- Carries the upright stem of a floor robot's steered wheel.
- Datum: the steering axis; heights from the floor.
- It hangs under a 4 mm steel plate whose underside is at 186 mm. The plate has a 62.4 mm hole and four M8 clearance holes on an 82 mm circle; screws come from above.
- Two angular contact bearings, 25 x 52 x 15 mm, occupy 132 to 147 and 179 to 194 mm. Their inner rings are clamped on a 32 mm spacer.
- A 32 x 52 x 7 mm shaft seal sits below, from 124 mm.
- The stem's flange turns just below, its top at 121 mm; a gear turns above 202 mm.
- The tyre brings 530 N upward and 370 N sideways at the floor.
- Wet, dusty floor. 150 a year.

Everything here is round about one axis, so the housing is turned from aluminium 6061-T6 and bored from both ends.

The side load works on a long lever. With bearing centres at 139.5 and 186.5 mm, the lower one takes 370 × 186.5 / 47 = 1,470 N. That is light for the bearing, and the 7 mm wall round its seat is stiff enough to keep it round.

Both seats are bored to N7. Between them a land of 46 mm bore stands 3 mm proud and 32 mm long, so that the outer rings have shoulders. The spacer has the same nominal length and is faced to suit its housing, so that the pair runs without play when the inner rings are clamped; equal nominal lengths alone would not ensure that. The lower bore runs on to hold the seal.

A 62 mm spigot rises through the plate and centres the housing. The flange is 100 mm across and 12 mm thick, which gives the M8 screws one and a half diameters of thread in aluminium. The bottom ends at 123 mm, 2 mm above the turning flange.

The model, in CadQuery:

```python
"""Steering housing."""

import cadquery as cq

SPINE_T = 4
SPINE_TOP = 190
SPINE_UNDER = SPINE_TOP - SPINE_T
STEER_BEARING = (25, 52, 15)
LOWER_BEARING_Z, UPPER_BEARING_Z, HOUSING_LOW, HOUSING_TOP = 132, 179, 123, 194
HOUSING_PCD, HOUSING_PILOT, HOUSING_FLANGE = 82, 62, 12
PRESS = 0.012  # bearing seats are N7
OUT = (STEER_BEARING[1] - PRESS) / 2
HOUSING_OUTSIDE = [(32, HOUSING_LOW), (33, HOUSING_LOW + 1), (33, SPINE_UNDER - HOUSING_FLANGE), (50, SPINE_UNDER - HOUSING_FLANGE),
                   (50, SPINE_UNDER), (HOUSING_PILOT / 2, SPINE_UNDER), (HOUSING_PILOT / 2, HOUSING_TOP - 1), (HOUSING_PILOT / 2 - 1, HOUSING_TOP)]
HOUSING_BORE = [(OUT + 0.5, HOUSING_TOP), (OUT, HOUSING_TOP - 0.5), (OUT, UPPER_BEARING_Z), (OUT - 3, UPPER_BEARING_Z),
                (OUT - 3, LOWER_BEARING_Z + STEER_BEARING[2]), (OUT, LOWER_BEARING_Z + STEER_BEARING[2]), (OUT, HOUSING_LOW + 1), (OUT + 0.5, HOUSING_LOW)]

housing = (
    cq.Workplane("XZ")
    .polyline(HOUSING_OUTSIDE + HOUSING_BORE)
    .close()
    .revolve(360, (0, 0, 0), (0, 1, 0))
    .copyWorkplane(cq.Workplane("XY", origin=(0, 0, SPINE_UNDER)))
    .polarArray(HOUSING_PCD / 2, 45, 360, 4)
    .hole(8, HOUSING_FLANGE)
)

result = housing
```
